This part holds a prosthetic hand on a short forearm and houses its supply. Datum: z = 0 where the wrist collar seats, +z toward the hand, +x toward the little finger, palm at −y.

Limb: 240 mm round near z = −190, ending at −110; elbow crease on the −x side at −175.

Collar: 50 outside, bore 42.3 × 17 deep, inner key 5 wide at −y from z = 14 to 17, 2.3 mm radial holes at z = 12, at 97, 217 and 337° from x.

Inside go a pack 37 × 19 × 52, a board 25 × 67.5 with holes 18 × 60.5 apart, a snap-in switch 19 × 12.7 and an M10 charging connector, both for 2 mm panels. The lead to the hand leaves on the −x side, in a rubber grommet 5.6 across for a 2 mm wall, which the socket and the pack's door pinch between them. Three 9 mm electrodes on M3 studs, 12 apart, touch the skin at +y round z = −134. The pack's door and the cover over the studs are drawn to suit.

Loads: 3 N m bending, 2 N m twist. Sweat, rinsing. Five a year, every arm different.

Every arm differs, so a mould is useless; I print it from nylon powder, upright, and paint it. PA12 is tough enough for wings that flex as the elbow enters.

The wall is 4.5 mm, which leaves 77 mm inside at the widest. The rim drops to about z = −170 at the crease and rises in two wings to −228, where the cup closes in above the elbow's bones and can't slide off. Edges are rounded 1.5.

A 3 mm floor parts limb from battery, with a 3 mm drain beside it in the cup. Each electrode has a 7 mm seat, 1.15 deep, that squeezes a 1.5 mm O-ring by 23 %, and each wire gets a 3.45 bore for a seal.

The spigot is 42 outside and 32 inside, 16.5 high, so the collar seats on the shoulder and not on the spigot's end. Under 3 N m the far screw pulls with about 57 N, 6 MPa on its hole in the spigot. A notch takes the key. The back is open from z = −97 to −17 for the pack.

The model, in CadQuery:

```python
"""Socket."""

import cadquery as cq

GAP = 0.25                                  # on each side of the pack, where it slides in
WALL = 2
SMALL_PILOT = 1.6
BOSS = 5.4
SOCKET_ROWS = [(23.6, 0), (26.9, -40), (29.4, -68), (35.5, -110), (39, -137), (42, -165), (43, -190), (40, -208), (34, -235)]
SOCKET_WALL, SPIGOT_D, SPIGOT_BORE, SPIGOT_H, SPIGOT_FOOT = 4.5, 42, 32, 16.5, 5       # the collar stands on the shoulder round the spigot
SPIGOT_PLAY, SPIGOT_KEY = 0.15, (5, 3)      # a side; width and depth of the notch that clocks the collar
BULKHEAD, DRAIN_D = (-110, -107), 3         # floor of the limb's cup, and the hole by which air, sweat and rinsing water leave it on the palm's side
TRIM, RIM_R = [(-46, -168), (-31, -173), (-22, -190), (-17, -213), (-4, -228), (9, -224), (19, -211), (32, -203), (46, -202)], 1.5
DOOR_Z, DOOR_Y, DOOR_SCREW = (-97, -17), 14.5, (0, -92.5)
POD_AT, POD_LEAN = (38.6, -134), 7          # the electrodes' place, over the extensor muscles below the outer wing; the next sizes count from there, y out of the wall
POD_Y = 5.6
POD_SCREWS, POD_BOSS_Y = (-26, 24.5), 2.4
PANEL_Y, PANEL_Z, PANEL_HALF, ELECTRODES = (-5.2, -2.2), (-19.5, 19.5), 7, (12, 0, -12)
RING_SEAT = (7, 1.15)
WIRE_SEALS = [(x, 30) for x in (5, 0, -5)]
SEAL_Y = (-5.4, 0)
SEAL_BORE = 3.45
BATTERY, BATTERY_Y, BATTERY_Z = (37, 19, 52), 4.5, -46        # 2S pack of 18500 cells
CRADLE_Z, CRADLE_X, RIB = (-30, -62), 13, 2.5
CELL_GAP = 1
SWITCH_AT, SWITCH_BODY, SWITCH_BEZEL = (28.5, 4, -86), (19, 12.7, 11), (21, 15, 2)
CHARGE_AT = (-28.5, 0, -88)
CHARGE_D = 10
CHARGE_NUT = (13, 2.5)
CHARGE_FLANGE = (12, 2)
SOCKET_GROMMET = (-25, DOOR_Y, -82)         # in the door's seam, so that the lead lifts out with its plug
GROMMET_D = 5.6
GROMMET_RIM = 7.6
COLLAR_SCREW_Z = 12
COLLAR_SCREW_ANGLES = (217, 337, 97)
AMPLIFIER_Y = -13
AMPLIFIER_SCREWS = [(x, z) for z in (-32, -92.5) for x in (-9, 9)]
FAR = 200
ALL = (-FAR, FAR)


def about(middle, size):
    return middle - size / 2, middle + size / 2


def block(x, y, z):
    """A box between two values of x, of y and of z."""
    middle = (sum(x) / 2, sum(y) / 2, sum(z) / 2)
    return cq.Workplane("XY", origin=middle).box(abs(x[1] - x[0]), abs(y[1] - y[0]), abs(z[1] - z[0]))


def point(axis, at, along):
    """The point at that value on the axis "x", "y" or "z"; at gives its other two coordinates."""
    a, b = at
    return {"x": (along, a, b), "y": (a, along, b), "z": (a, b, along)}[axis]


def rod(axis, at, d, span):
    """A cylinder along the axis, between two values."""
    plane = {"x": "YZ", "y": "XZ", "z": "XY"}[axis]
    return cq.Workplane(plane, origin=point(axis, at, sum(span) / 2)).cylinder(abs(span[1] - span[0]), d / 2)


def socket_skin(wall=0):
    return (
        cq.Workplane("XZ")
        .spline([(r - wall, z) for r, z in SOCKET_ROWS])
        .lineTo(0, SOCKET_ROWS[-1][1])
        .lineTo(0, 0)
        .close()
        .revolve(360, (0, 0), (0, 1))
    )


def on_pod(tool):
    return tool.rotate((0, 0, 0), (1, 0, 0), POD_LEAN).translate((0, *POD_AT))


def grommet_seat(body, place):
    """A flat wall in the seam between two pieces, which pinch the grommet."""
    x, at = place[0], place[1:]
    return (
        body.union(rod("x", at, GROMMET_RIM + 2.6, (x - 0.6, x + WALL)))
        .cut(rod("x", at, GROMMET_RIM + 0.6, (-FAR, x)))
        .cut(rod("x", at, GROMMET_RIM + 0.6, (x + WALL, x + WALL + 6)))
        .cut(rod("x", at, GROMMET_D, (-FAR, x + WALL)))
    )


cavity = (
    socket_skin(SOCKET_WALL)
    .cut(block(ALL, ALL, BULKHEAD))
    .cut(block(ALL, ALL, (-SPIGOT_FOOT, 1)))
)
# cradle and end stops of the battery
for z in (*CRADLE_Z, *about(BATTERY_Z, BATTERY[2] + RIB + 2 * CELL_GAP)):
    for side in (-1, 1):
        cavity = cavity.cut(block((side * CRADLE_X, side * FAR), (-FAR, BATTERY_Y + 3), about(z, RIB)))
for at in AMPLIFIER_SCREWS:
    cavity = cavity.cut(rod("y", at, BOSS, (-FAR, AMPLIFIER_Y)))
cavity = cavity.cut(block(about(DOOR_SCREW[0], 8), (DOOR_Y + 2, FAR), (DOOR_Z[0] - 4, DOOR_SCREW[1] + 3)))
# flat walls for the switch and the charging socket
cavity = cavity.cut(
    block((SWITCH_AT[0] - WALL - 1, FAR), about(SWITCH_AT[1], SWITCH_BEZEL[1] + 4), about(SWITCH_AT[2], SWITCH_BEZEL[0] + 4))
).cut(rod("x", CHARGE_AT[1:], CHARGE_NUT[0] + 8, (-FAR, CHARGE_AT[0] + WALL)))

socket = socket_skin().cut(cavity)

# spigot for the collar
spigot = (
    cq.Workplane("XZ")
    .polyline([(0, 0), (SPIGOT_D / 2, 0), (SPIGOT_D / 2, SPIGOT_H - 1), (SPIGOT_D / 2 - 1, SPIGOT_H), (0, SPIGOT_H)])
    .close()
    .revolve(360, (0, 0), (0, 1))
)
socket = (
    socket.union(spigot)
    .cut(rod("z", (0, 0), SPIGOT_BORE, (-SPIGOT_FOOT, FAR)))
    .cut(block(about(0, SPIGOT_KEY[0] + 2 * SPIGOT_PLAY), (-FAR, 0), (SPIGOT_H - SPIGOT_KEY[1], FAR)))
)
collar_screw = rod("x", (0, COLLAR_SCREW_Z), SMALL_PILOT, about(SPIGOT_D / 2, SPIGOT_D - SPIGOT_BORE + 2))
for angle in COLLAR_SCREW_ANGLES:
    socket = socket.cut(collar_screw.rotate((0, 0, 0), (0, 0, 1), angle))

# rim at the elbow, and the cup's drain
below_rim = (
    cq.Workplane("XZ")
    .spline(TRIM)
    .lineTo(TRIM[-1][0], -2 * FAR)
    .lineTo(TRIM[0][0], -2 * FAR)
    .close()
    .extrude(FAR, both=True)
)
socket = socket.cut(below_rim)
socket = (
    socket.faces("%EXTRUSION")
    .edges()
    .filter(lambda edge: edge.Length() > 2 * SOCKET_WALL)
    .fillet(RIM_R)
)
socket = socket.cut(rod("y", (0, BULKHEAD[0] - DRAIN_D / 2 - 0.1), DRAIN_D, (-FAR, 0)))

# battery bay
socket = grommet_seat(socket, SOCKET_GROMMET)
doorway = block(ALL, (DOOR_Y, FAR), DOOR_Z).cut(
    block(about(DOOR_SCREW[0], 8), (DOOR_Y, DOOR_Y + 9), (DOOR_Z[0], DOOR_SCREW[1] + 3))
)
pack = (
    cq.Workplane("XY", origin=(0, BATTERY_Y, BATTERY_Z))
    .slot2D(BATTERY[0] + 2 * CELL_GAP, BATTERY[1] + 2 * CELL_GAP)
    .extrude(BATTERY[2] / 2 + CELL_GAP, both=True)
)
socket = (
    socket.cut(doorway)
    .cut(pack)
    .cut(block(about(0, BATTERY[0] + 2 * GAP), (BATTERY_Y, BATTERY_Y + 20), about(BATTERY_Z, BATTERY[2] + 2 * CELL_GAP)))
    .cut(rod("y", DOOR_SCREW, SMALL_PILOT, (0, FAR)))
)
for at in AMPLIFIER_SCREWS:
    socket = socket.cut(rod("y", at, SMALL_PILOT, (AMPLIFIER_Y - 6, AMPLIFIER_Y)))

# a flat in the cup's unbroken wall, with the seats of the electrodes' O-rings; bosses of their cover, and the bores of their wires' seals
panel = block((-PANEL_HALF, PANEL_HALF), PANEL_Y, PANEL_Z)
recess = block((-PANEL_HALF, PANEL_HALF), (PANEL_Y[1], POD_Y), PANEL_Z)
for z in ELECTRODES:
    recess = recess.union(rod("y", (0, z), 3.3, (PANEL_Y[0], POD_Y)))
    recess = recess.union(rod("y", (0, z), RING_SEAT[0], (PANEL_Y[0], PANEL_Y[0] + RING_SEAT[1])))
for z in POD_SCREWS:
    panel = panel.union(rod("y", (0, z), BOSS, (-WALL, POD_BOSS_Y)))
    recess = recess.union(rod("y", (0, z), SMALL_PILOT, (POD_BOSS_Y - 5.2, POD_BOSS_Y)))
for at in WIRE_SEALS:
    recess = recess.union(rod("y", at, SEAL_BORE, (SEAL_Y[0] - 0.5, POD_Y)))
socket = socket.union(on_pod(panel)).cut(on_pod(recess))

# switch and charging socket
socket = (
    socket
    .cut(block((SWITCH_AT[0], FAR), about(SWITCH_AT[1], SWITCH_BEZEL[1] + 1), about(SWITCH_AT[2], SWITCH_BEZEL[0] + 1)))
    .cut(block((SWITCH_AT[0] - 4, FAR), about(SWITCH_AT[1], SWITCH_BODY[1] + 0.2), about(SWITCH_AT[2], SWITCH_BODY[0] + 0.2)))
    .cut(block((SWITCH_AT[0] - 8, SWITCH_AT[0] - WALL), about(SWITCH_AT[1], SWITCH_BODY[1] + 0.2), about(SWITCH_AT[2], SWITCH_BODY[0] + 3)))
    .cut(rod("x", CHARGE_AT[1:], CHARGE_NUT[0] + 5, (-FAR, CHARGE_AT[0])))
    .cut(rod("x", CHARGE_AT[1:], CHARGE_D + 0.3, (-FAR, CHARGE_AT[0] + WALL)))
    .cut(rod("x", CHARGE_AT[1:], CHARGE_FLANGE[0] + 3, (CHARGE_AT[0] + WALL, CHARGE_AT[0] + 6)))
)

result = socket
```
